The forearm of a wafer robot turns on this post, which also houses the wrist's motor. z = 0 is its foot on the upper link; sizes in mm, 300 a year.

- Link: bore 88, 3 deep; four M4 from below on a 79 circle at 45, 135, 225 and 305 degrees.
- Stator: 70 across, 10 long, top at z 16, bonded; windings stand 5 beyond it.
- Motor shaft: two bearings 17 × 26 × 5, undersides at z 23 and 56.
- Forearm bearing 50 × 66 × 8, underside z 32; its inner ring is clamped from above by a ring of 33.5 bore, eight M3 on a 42 circle.
- A loose stop collar turns on the post from z 4 to 19, bore 88.1, and narrows to 79 above. It can push sideways with 1.5 kN.
- From z 28.5 up, parts with a 61.5 bore turn round it.
- Tilt from the forearm: 65 N m.

Five seats share one axis, so the post is turned from 6061 bar in two chuckings.

It steps inward as it rises. The foot, 87.96 mm across, fits the link and carries the stop collar up to a step at z 19. A 78 mm neck clears the collar's narrower part. Above z 28 a 54 mm boss supports the forearm bearing's inner ring inside the turning parts. Last comes a 33 mm neck round the upper shaft bearing, with 3.5 mm of wall.

The stator hangs in the hollow foot, where the wall is 9 mm. That leaves 2.5 mm on each side of the M4 threads. The 65 N m pull about 4 × 65 / (4 × 0.079) = 820 N on one screw, which an M4 bears easily.

The forearm bearing's seat is 7.7 mm high for 8 mm of bearing, so the ring clamps the bearing and not the post. The two shaft bearings stand 33 mm apart and keep the rotor true.

The part in FreeCAD (millimetres):

```python
"""Elbow post."""

import FreeCAD as App
import Part
from FreeCAD import Vector
from math import cos, hypot, radians, sin, tan

PILOT = 0.04
NIP = 0.3
GLUE = 0.05
WRIST_MOTOR = dict(od=70)
WRIST_STACK_TOP = 718
ELBOW_POST_Z, ELBOW_POST_D, ELBOW_POST_PCD, ELBOW_POST_NECK = 702, 88, 79, 33
ELBOW_BEARING = (50, 66, 8)
ELBOW_BEARING_Z = 734
ELBOW_RING_BOSS = 54
OUTER_CLAMP_T = 3.5
INNER_CLAMP_PCD = 42
SPINDLE_BEARING = (17, 26, 5)
SPINDLE_BEARING_ZS = (725, 758)
STOP_NECK = 78
STOP_SEAT_Z = 721
STRIKER_PLAY = 0.5
FORE_Z = 763
THREAD = {3: (0.5, 2.5), 4: (0.7, 3.3)}
DRILL_POINT = 118
UP = Vector(0, 0, 1)
DOWN = Vector(0, 0, -1)


def polar(r, angle, x=0, y=0):
    return x + r * cos(radians(angle)), y + r * sin(radians(angle))


def circle_of(count, pcd, start=0, x=0, y=0):
    return [polar(pcd / 2, start + 360 * k / count, x, y) for k in range(count)]


def top(spots, z):
    return [(Vector(x, y, z), DOWN) for x, y in spots]


def under(spots, z):
    return [(Vector(x, y, z), UP) for x, y in spots]


def tapped(size, at, depth):
    """Cutters for blind tapped holes: the thread, the core drilled three pitches deeper, and the drill point."""
    pitch, core = THREAD[size]
    drilled = depth + 3 * pitch
    point = core / 2 / tan(radians(DRILL_POINT / 2))
    cutters = []
    for mouth, way in at:
        start = mouth - way * 0.4
        cutters += [Part.makeCylinder(size / 2, depth + 0.4, start, way),
                    Part.makeCylinder(core / 2, drilled + 0.4, start, way),
                    Part.makeCone(core / 2, 0, point, mouth + way * drilled, way)]
    return cutters


def chamfered(profile):
    """The corners (diameter, z) of a turned outline; a third number breaks that corner."""
    out = []
    for before, here, after in zip([profile[-1], *profile], profile, [*profile[1:], profile[0]]):
        for d, z, *_ in (before, after) if len(here) > 2 else (here,):
            share = here[2] / hypot((d - here[0]) / 2, z - here[1]) if len(here) > 2 else 0
            out.append((here[0] + (d - here[0]) * share, here[1] + (z - here[1]) * share))
    return out


def standing(z0, *profile):
    return [(d, round(z - z0, 3), *edge) for d, z, *edge in profile]


def turned(profile, *holes):
    points = [Vector(d / 2, 0, z) for d, z in chamfered(profile)]
    section = Part.Face(Part.makePolygon(points + points[:1]))
    body = Part.makeSolid(section.revolve(Vector(0, 0, 0), Vector(0, 0, 1), 360))
    for cutters in holes:
        body = body.cut(cutters)
    return body


ELBOW_POST_SPOTS = [polar(ELBOW_POST_PCD / 2, a) for a in (45, 135, 225, 305)]  # one stands out of step, so that the motor's terminal lies one way only
ELBOW_BEARING_TOP, WRIST_SEAT = ELBOW_BEARING_Z + ELBOW_BEARING[2], WRIST_MOTOR["od"] + GLUE
OUTER_CLAMP_Z = ELBOW_BEARING_Z - OUTER_CLAMP_T
POST_SHOULDER_Z = OUTER_CLAMP_Z - STRIKER_PLAY
ELBOW_POST = standing(ELBOW_POST_Z, (WRIST_SEAT, ELBOW_POST_Z, 0.5), (ELBOW_POST_D - PILOT, ELBOW_POST_Z, 0.5), (ELBOW_POST_D - PILOT, STOP_SEAT_Z, 0.5), (STOP_NECK, STOP_SEAT_Z),
                      (STOP_NECK, POST_SHOULDER_Z, 1), (ELBOW_RING_BOSS, POST_SHOULDER_Z), (ELBOW_RING_BOSS, ELBOW_BEARING_Z),
                      (ELBOW_BEARING[0], ELBOW_BEARING_Z), (ELBOW_BEARING[0], ELBOW_BEARING_TOP - NIP, 0.5), (ELBOW_POST_NECK, ELBOW_BEARING_TOP - NIP), (ELBOW_POST_NECK, FORE_Z, 0.5), (SPINDLE_BEARING[1], FORE_Z, 0.3),
                      (SPINDLE_BEARING[1], SPINDLE_BEARING_ZS[1]), (23, SPINDLE_BEARING_ZS[1]), (23, SPINDLE_BEARING_ZS[0] + SPINDLE_BEARING[2]), (SPINDLE_BEARING[1], SPINDLE_BEARING_ZS[0] + SPINDLE_BEARING[2]),
                      (SPINDLE_BEARING[1], SPINDLE_BEARING_ZS[0], 0.3), (67.5, SPINDLE_BEARING_ZS[0], 2), (67.5, WRIST_STACK_TOP), (WRIST_SEAT, WRIST_STACK_TOP))
INNER_CLAMP_SPOTS = circle_of(8, INNER_CLAMP_PCD)
POST_FOOT_HOLES = tapped(4, under(ELBOW_POST_SPOTS, 0), 10.5)  # upper link screws
POST_CLAMP_HOLES = tapped(3, top(INNER_CLAMP_SPOTS, ELBOW_BEARING_TOP - NIP - ELBOW_POST_Z), 6.5)  # clamp ring screws

result = turned(ELBOW_POST, POST_FOOT_HOLES, POST_CLAMP_HOLES)
Part.show(result)
```
